The balancing cylinder of a robot arm swings on a steel pin between two cast iron lugs. One spacer on each side keeps its eye in the middle.
- Pin: 39.95 mm across.
- Lugs: inner faces 210 mm apart, left as cast, so the gap varies by a millimetre or so.
- Eye: steel, 84 mm across and 190 mm wide, centred between the lugs. That leaves 10 mm a side.
- The pin takes the cylinder's pull of up to 60 kN; the spacer only takes side forces.
- The eye rubs on the spacer at every stroke of the arm, in three shifts, and nobody greases this spot.
- It is slipped in by hand while the pin is pushed through.
- 800 a year.

Steel rubbing on steel without grease would gall, so the ring is phosphor bronze. It is bored and parted off from tube, then faced on its back in a second chucking.

The thickness is 9 mm in a space of 10. The millimetre left on each side takes up the rough lug faces, so no spacer has to be chosen or filed to fit.

The bore is 40.1 mm, 0.15 over the pin: loose enough to slide on by hand, close enough to hang square. Both ends of the bore have a 0.8 mm chamfer, so the pin finds its way in and the ring can go on either way round. At 60 mm outside, the ring stays well within the 84 mm eye and still offers about 1,460 mm² of rubbing face.

The model, in FreeCAD:

```python
"""Pivot spacer."""

import FreeCAD as App
import Part
from FreeCAD import Vector

LEAD_IN = 0.8


def turn(corners):
    """Revolves a half section (radius, z) about the z axis."""
    points = [Vector(r, 0, z) for r, z in corners]
    face = Part.Face(Part.makePolygon(points + points[:1]))
    return face.revolve(Vector(0, 0, 0), Vector(0, 0, 1), 360)


PIN_D = 40
SPACER_D = 60
SPACER_THICK = 9


def spacer_section():
    r, half = (PIN_D + 0.1) / 2, SPACER_THICK / 2
    return [(r + LEAD_IN, -half), (SPACER_D / 2, -half), (SPACER_D / 2, half), (r + LEAD_IN, half), (r, half - LEAD_IN), (r, LEAD_IN - half)]


result = turn(spacer_section())
Part.show(result)
```
